A toy's soft rubber ear has a tongue that comes through a slot of 7.1 by 8.2 mm in the head's wall, and something rigid behind the wall must stop a 70 N pull from drawing it out. The tongue is 7.8 mm deep fore and aft, with a hole of 2.54 by 4.14 mm running that way, the longer side along the pull; the wall's inner face slopes, and lies about 2.5 mm nearer to the hole behind the slot than in front of it. The piece goes in from the front before the face closes the head, whose lip then stands 4 mm ahead of the tongue, and 400,000 are needed a year.

The pull bends this piece like a short beam across the slot, so its depth lies along the pull: 4.2 mm deep and 2.6 mm thick. With its supports in the middle of each bearing, the moment is 35 × (5.35 − 1.95) = 119 N mm. Over 7.6 mm³ that is 16 MPa, which moulded ABS carries.

The shank is 10 mm long and passes the tongue by about 2 mm, so its tip bears on the wall behind the slot. The head in front is 9.6 mm high and reaches 2.7 mm further toward the wall than the shank does. That makes up for the slope, so both ends bear.

It is slightly larger than its hole and stays put during assembly. The head is 3.4 mm long, so the face's lip stops it from working out. The tip is chamfered 0.5 mm to enter the rubber.

The part in CadQuery (millimetres):

```python
"""Ear key."""

import cadquery as cq

EAR_KEY_T = 2.6
EAR_KEY_H = 4.2
EAR_KEY_HEAD, EAR_KEY_L = (3.4, 9.6), 10  # head and tip both bear on the wall, and the face's lip keeps the key in

thick, high = EAR_KEY_HEAD
head = (
    cq.Workplane("XY")
    .box(thick, high, EAR_KEY_T)
    .edges("|Z")
    .fillet(0.6)
    .translate((-thick / 2, 0, 0))
)
key = (
    cq.Workplane("XY")
    .box(EAR_KEY_L, EAR_KEY_H, EAR_KEY_T, centered=(False, True, True))
    .union(head)
    .faces(">X")
    .edges()
    .chamfer(0.5)
)

result = key
```
